This part mounts a 100 W servo motor on its machine and holds the front bearing. Heights run from the mounting face, positive toward the shaft end.

- Machine: 40 mm square face, pilot 30 h7 x 2.5, two M4 screws on a 46 circle at 135° and 315°, driven from behind.
- Bearing: 22 x 7, from +1 to −6, bonded in; inner ring 12.5 across. A 10.2 snap ring turns in front of it.
- A retainer plate, 32.4 across, lies against −6. Its two M2 screws at x = ±13.7 reach −3.
- Frame: meets at −7.5; same square, with 7.5 mm grooves in the M4 corners; bore 36, O-ring seat 37.25.
- Two M2.5 tie bolts on a 43 circle at 45° and 225° come from behind to −2.5.
- Potted coil ends, 34 across, reach −8.2.
- Bearing load 114 N radial; axial, with preload, 71 N forward or 37 N back.
- 100,000 a year.

The part needs true seats inside a shape full of grooves and pockets. At this volume that means an A380 die casting, coated first and then turned, so the face, pilot and bearing seat are bare metal.

The seat is 22.02 mm, which leaves room for retaining compound. A shoulder at +1 stops the outer ring. A relief 19 mm across and 0.3 deep keeps that shoulder off the inner ring, and the 12.5 mm throat clears the snap ring by 1.15 mm all round.

Behind, a 35.98 mm spigot centres the frame and carries the O-ring. It is hollow, to take the coil ends. Two curved pockets, 3.8 mm deep, leave about 1.6 mm of wall round the bearing in place of a thick mass that would cast porous.

The M4 lugs are 5 mm thick. The tie bolts get 5 mm of thread, twice their diameter.

CAD program (FreeCAD, mm):

```python
"""Flange."""

import math
import FreeCAD as App
import Part
from FreeCAD import Vector

SQUARE = 40
CORNER_R = 2
GROOVE = 7.5  # way for the mounting screws, in two opposite corners
GROOVE_R = 4
GROOVE_EDGE_R = 1.1
DRAFT = 1  # outside of the die castings
CORE_DRAFT = 3  # their pockets
CAST_R = 0.6  # inside corners of the die castings
LEAD_IN = 0.3
SPIGOT_PLAY = 0.02
M2 = 2
FLANGE_T = 7.5
Z_FRAME = -FLANGE_T
PILOT_D, PILOT_H, PILOT_CHAMFER = 30, 2.5, 0.4
LUG_T = 5
MOUNT_PCD, MOUNT_HOLE = 46, 4.3
TIE_PCD, TIE_D = 43, 2.5
THROAT_D = 12.5
FRONT_BEARING = (8, 22, 7)  # 608: bore, outside, width; 35,000 h under the rated loads
FRONT_SEAT_D = FRONT_BEARING[1] + 0.02  # with room for retaining compound
Z_FRONT_BEARING = 1  # its outer face
Z_RETAINER = Z_FRONT_BEARING - FRONT_BEARING[2]
RELIEF_D, RELIEF_H = 19, 0.3  # keeps the shoulder off the inner ring
FRONT_SPIGOT_D, FRONT_SPIGOT_L = 36, 2.6
FLANGE_ROOM_D = 34.2  # room for the coil ends
CORING_R, CORING_W, CORING_ARC, CORING_H = 14.4, 3.6, 124, 3.8  # two pockets round the bearing
RETAINER_PCD = 27.4
RETAINER_THREAD_L = 4.3


def polar(r, angle):
    return r * math.cos(math.radians(angle)), r * math.sin(math.radians(angle))


def both(x, y):
    return [(x, y), (-x, -y)]


MOUNT_HOLES = both(*polar(MOUNT_PCD / 2, 135))
TIE_HOLES = both(*polar(TIE_PCD / 2, 45))
RETAINER_HOLES = both(RETAINER_PCD / 2, 0)


def turned(points):
    """Revolves a half section of (radius, z) points about z."""
    outline = [Vector(r, 0, z) for r, z in points]
    face = Part.Face(Part.makePolygon(outline + outline[:1]))
    return face.revolve(Vector(0, 0, 0), Vector(0, 0, 1), 360)


def drafted(section, depth, angle):
    """A section extruded down from z = 0, narrowing by the draft angle as it goes."""
    inset = depth * math.tan(math.radians(angle))
    return Part.makeLoft([rounded_polygon(section(0), 0), rounded_polygon(section(inset), -depth)], True, True)


def body_section(inset):
    """The square with its two screw grooves."""
    half, wall = SQUARE / 2 - inset, SQUARE / 2 - GROOVE - inset
    corners = [(half, half, CORNER_R - inset), (-wall, half, GROOVE_EDGE_R - inset),
               (-wall, wall, GROOVE_R + inset), (-half, wall, GROOVE_EDGE_R - inset)]
    corners += [(-x, -y, r) for x, y, r in corners]
    return corners


def lug_section(inset):
    """One corner of the square, reaching well into the body."""
    half, inner = SQUARE / 2 - inset, SQUARE / 4
    return [(-inner, half, 0), (-half, half, CORNER_R - inset), (-half, inner, 0), (-inner, inner, 0)]


def rounded_polygon(corners, z):
    """A wire through square (x, y, radius) corners."""
    points = [Vector(x, y, z) for x, y, r in corners]
    starts, ends, arcs = [], [], []
    for i, p in enumerate(points):
        r = corners[i][2]
        u = (points[i - 1] - p).normalize()
        v = (points[(i + 1) % len(points)] - p).normalize()
        start, end = p + u * r, p + v * r
        starts.append(start)
        ends.append(end)
        if r:
            middle = p + (u + v) * (r * (1 - math.sqrt(0.5)))
            arcs.append(Part.Arc(start, middle, end).toShape())
        else:
            arcs.append(None)
    edges = []
    for i, arc in enumerate(arcs):
        if arc:
            edges.append(arc)
        edges.append(Part.LineSegment(ends[i], starts[(i + 1) % len(starts)]).toShape())
    return Part.Wire(edges)


def flange_body():
    """The flange's drafted block with its two lugs, before any bore."""
    block = drafted(body_section, FLANGE_T, DRAFT)
    lug = drafted(lug_section, LUG_T, DRAFT)
    opposite = lug.rotated(Vector(0, 0, 0), Vector(0, 0, 1), 180)
    return block.fuse(lug).fuse(opposite).removeSplitter()


def arc_slot(middle, width, z):
    """The outline of a slot along the coring arc."""
    first, last, w = middle - CORING_ARC / 2, middle + CORING_ARC / 2, width / 2

    def at(r, angle):
        return Vector(*polar(r, angle), z)

    first_tip = at(CORING_R, first) + Vector(*polar(w, first - 90), 0)
    last_tip = at(CORING_R, last) + Vector(*polar(w, last + 90), 0)
    outer, inner = CORING_R + w, CORING_R - w
    return Part.Wire([
        Part.Arc(at(outer, first), at(outer, middle), at(outer, last)).toShape(),
        Part.Arc(at(outer, last), last_tip, at(inner, last)).toShape(),
        Part.Arc(at(inner, last), at(inner, middle), at(inner, first)).toShape(),
        Part.Arc(at(inner, first), first_tip, at(outer, first)).toShape(),
    ])


def flange_coring():
    bottom, top = Z_RETAINER - 1, Z_RETAINER + CORING_H
    top_width = CORING_W - 2 * (top - bottom) * math.tan(math.radians(CORE_DRAFT))
    pockets = []
    for middle in (90, 270):
        pocket = Part.makeLoft([arc_slot(middle, CORING_W, bottom), arc_slot(middle, top_width, top)], True, True)
        rim = [e for e in pocket.Edges if abs(e.CenterOfMass.z - top) < 0.001]
        pockets.append(pocket.makeFillet(CAST_R, rim))
    return pockets


def make_flange():
    """Origin on the mounting face."""
    seat, pilot, spigot = FRONT_SEAT_D / 2, PILOT_D / 2, (FRONT_SPIGOT_D - SPIGOT_PLAY) / 2
    end = Z_FRAME - FRONT_SPIGOT_L
    flange = flange_body()
    flange = flange.fuse(turned([(0, 0), (pilot, 0), (pilot, PILOT_H - PILOT_CHAMFER), (pilot - PILOT_CHAMFER, PILOT_H), (0, PILOT_H)]))
    flange = flange.fuse(turned([(0, Z_FRAME), (0, end), (spigot - LEAD_IN, end), (spigot, end + LEAD_IN), (spigot, Z_FRAME)]))
    flange = flange.removeSplitter()
    flange = flange.cut(turned([
        (0, end), (FLANGE_ROOM_D / 2 + 0.1, end), (FLANGE_ROOM_D / 2 + 0.1, Z_FRAME), (FLANGE_ROOM_D / 2 - 0.4, Z_RETAINER),
        (seat + LEAD_IN, Z_RETAINER), (seat, Z_RETAINER + LEAD_IN), (seat, Z_FRONT_BEARING), (RELIEF_D / 2, Z_FRONT_BEARING),
        (RELIEF_D / 2, Z_FRONT_BEARING + RELIEF_H), (THROAT_D / 2, Z_FRONT_BEARING + RELIEF_H), (THROAT_D / 2, PILOT_H), (0, PILOT_H)]))
    for pocket in flange_coring():
        flange = flange.cut(pocket)
    for x, y in MOUNT_HOLES:
        flange = flange.cut(Part.makeCylinder(MOUNT_HOLE / 2, LUG_T, Vector(x, y, -LUG_T)))
    for x, y in TIE_HOLES:
        flange = flange.cut(Part.makeCylinder(TIE_D / 2, FLANGE_T + 2, Vector(x, y, Z_FRAME - 1)))
    for x, y in RETAINER_HOLES:
        flange = flange.cut(Part.makeCylinder(M2 / 2, RETAINER_THREAD_L, Vector(x, y, Z_RETAINER)))
    return flange.removeSplitter()


result = make_flange()
Part.show(result)
```
